At the hinge of an outdoor fuse cutout, 200 A must pass from a swinging toggle to a fixed terminal through this part and a second copper ply, 1.5 mm thick, behind it. Taking the toggle's trunnion axis as datum, with the insulator's middle below, an M10 bolt 51 mm to one side clamps the foot on the second ply, 9.8 mm below the axis, and under a terminal 30 mm wide; two cams of 8.5 mm radius, 9.2 to 19.3 mm off centre, have their centres 0.5 mm toward the bolt and 6.7 mm below the axis. The part presses on the cams' bolt side and follows them by 1.4 mm, backed by a steel leaf, 1.2 mm thick, that supplies about a third of an estimated 120 N per cam; hinge cheeks stand 40 mm apart, a fuse link's tail loops 24 mm wide, 17.5 mm below the axis, and 20,000 are needed yearly.

The part has to conduct well and bend a little, so it is of ordinary copper, which relaxes with time but conducts better than a spring alloy. The steel leaf keeps up only part of the force. Stiffness goes with E t³: 190 x 1.2³ = 328 for the leaf against 2 x 117 x 1.5³ = 790 for the two plies, and the leaf's shorter path brings its share to about a third, or 40 N per cam. The force will sink toward that as the copper relaxes, so the heating at 200 A must be tested at 40 N. It is blanked and formed from 1.5 mm strip, then silvered for the sliding contact. Formed to the shape in which the cams hold them, the fingers would only touch the cams and not press. The program therefore draws them free, as the forming tool must leave them after springback: the last bend turns 63° instead of 67.5°, and 18 mm further down, where they touch, this sets them 1.4 mm further toward the cams. The designers of the second ply and the leaf are asked to open the same bend by the same 4.5°, as each brings its share of the force only if the cams push it back as far.

Two thin plies bend more easily than one of 3 mm, and at the same travel each sees half the bending stress.

The strip rises from its foot, turns over and comes down against the cams, which gives it length to flex in little room. A 19 mm gap splits it into two fingers, so each finds its own cam. Over both fingers it is 39 mm wide, which leaves 0.5 mm to each cheek.

The tips taper on their inner edges to pass the link's tail. At the cams each finger is still about 8 mm wide, so the two plies carry 200 A / (4 x 8 x 1.5 mm²) = 4.2 A/mm².

The bolt hole is 10.2 mm, a close fit that sets the fingers to the cams.

CAD program (CadQuery, mm):

```python
"""Hinge contact, drawn free; the cams push its fingers back by 1.4 mm."""

from math import cos, radians, sin, tan
import cadquery as cq

BOLT_X = -67
CONTACT_T = 1.5
TERMINAL_W = 30
CORNER = 3
TRUNNION_X = -118
CHEEK_R = 21
HINGE_TOP = -12.5
HINGE_BOLT, FIT_HOLE = BOLT_X - TRUNNION_X, 10.2  # the bolt sets the fingers to the cams
BOSS_D = 24
FINGERS_W, FINGER_GAP, FINGER_LEAF_T, FINGER_BEND = 39, 19, 1.2, 6
FINGER_TOP, FINGER_BACK, FINGER_ROOT, FINGER_TIP, FINGER_TAPER = 5.5, 30, 38, -9, (7, 3.5)
FINGER_SET = 1.4  # how much further toward the cams the free fingers stand, where they touch
LEAN = 22.5
CAM_R, CAM_AT = 8.5, (3, -6)  # off centre, so that the fingers start the drop and then let go


def polar(start, length, angle):
    return start[0] + length * cos(radians(angle)), start[1] + length * sin(radians(angle))


def leaning(start, across, along, lean=LEAN):
    """A point measured across and along the toggle, or another line that leans."""
    return polar(polar(start, across, -lean), along, 90 - lean)


FINGER_X, FINGER_FOOT = CAM_R + CAM_AT[0] + 2 * CONTACT_T, HINGE_TOP + FINGER_LEAF_T
FINGER_KNEE = (FINGER_TOP + FINGER_X * sin(radians(LEAN))) / cos(radians(LEAN))
FINGER_OPEN = FINGER_SET / (FINGER_KNEE - CAM_AT[1]) / radians(1)  # degrees by which the last bend is opened for the set
FINGER_PATH = [(HINGE_BOLT + BOSS_D / 2, FINGER_FOOT), (FINGER_BACK, FINGER_FOOT), (FINGER_BACK, FINGER_TOP),
               leaning((0, 0), FINGER_X, FINGER_KNEE),
               leaning(leaning((0, 0), FINGER_X, FINGER_KNEE), 0, FINGER_TIP - FINGER_KNEE, LEAN + FINGER_OPEN)]  # between copper and leaf
FINGER_HEADINGS = [180, 90, 180, 270 - LEAN - FINGER_OPEN]  # of each straight of the path


def both_sides(half):
    return half + [(x, -y) for x, y in reversed(half)]


def beside(path, headings, radius, distance):
    """Points of the bent path, moved to its right: the start, three for each bend, the end."""
    points = [polar(path[0], distance, headings[0] - 90)]
    for corner, before, after in zip(path[1:-1], headings, headings[1:]):
        half_turn = radians(abs(after - before) / 2)
        reach = radius * tan(half_turn)
        inward = radius * (1 / cos(half_turn) - 1) * (1 if after > before else -1)
        points += [
            polar(polar(corner, -reach, before), distance, before - 90),
            polar(corner, inward - distance, (before + after) / 2 + 90),
            polar(polar(corner, reach, after), distance, after - 90),
        ]
    return points + [polar(path[-1], distance, headings[-1] - 90)]


def strip(path, headings, radius, beneath, thickness, width):
    """A bent strip: its thickness lies to the right of the path, above what is beneath it."""
    near = beside(path, headings, radius, beneath)
    far = beside(path, headings, radius, beneath + thickness)
    profile = cq.Workplane("XZ").moveTo(*far[0])
    for line in (near, far[::-1]):
        profile = profile.lineTo(*line[0])
        for i in range(1, len(line) - 1, 3):
            profile = profile.lineTo(*line[i]).threePointArc(line[i + 1], line[i + 2])
        profile = profile.lineTo(*line[-1])
    return profile.close().extrude(width / 2, both=True)


FINGER_PLAN = [(HINGE_BOLT - 5, TERMINAL_W / 2), (HINGE_BOLT - 10, FINGERS_W / 2)]
thickness = CONTACT_T
beneath = CONTACT_T

plan = (
    cq.Workplane("XY")
    .polyline(both_sides([(2 * HINGE_BOLT, TERMINAL_W / 2), *FINGER_PLAN, (0, FINGERS_W / 2)]))
    .close()
    .extrude(CHEEK_R, both=True)
    .edges("|Z")
    .edges(cq.selectors.BoxSelector((HINGE_BOLT - 11, -FINGERS_W, -1), (HINGE_BOLT - 4, FINGERS_W, 1)))
    .fillet(CORNER)
    .faces(">Z")
    .workplane(origin=(HINGE_BOLT, 0, 0))
    .hole(FIT_HOLE)
)
gap = cq.Workplane("XY").box(2 * FINGER_ROOT, FINGER_GAP, 3 * CHEEK_R).edges("|Z").fillet(CORNER)

# the tips taper to pass the link's tail
along = cq.Vector(sin(radians(LEAN)), 0, cos(radians(LEAN)))
normal = cq.Vector(-cos(radians(LEAN)), 0, sin(radians(LEAN)))
taper = (
    cq.Workplane(cq.Plane(origin=(0, 0, 0), xDir=along, normal=normal))
    .polyline(both_sides([(FINGER_TIP + FINGER_TAPER[0], FINGER_GAP / 2), (FINGER_TIP, FINGER_GAP / 2 + FINGER_TAPER[1])]))
    .close()
    .extrude(-CHEEK_R)
)

fingers = (
    strip(FINGER_PATH, FINGER_HEADINGS, FINGER_BEND, beneath, thickness, 2 * FINGERS_W)
    .intersect(plan.cut(gap))
    .cut(taper)
)

result = fingers
```
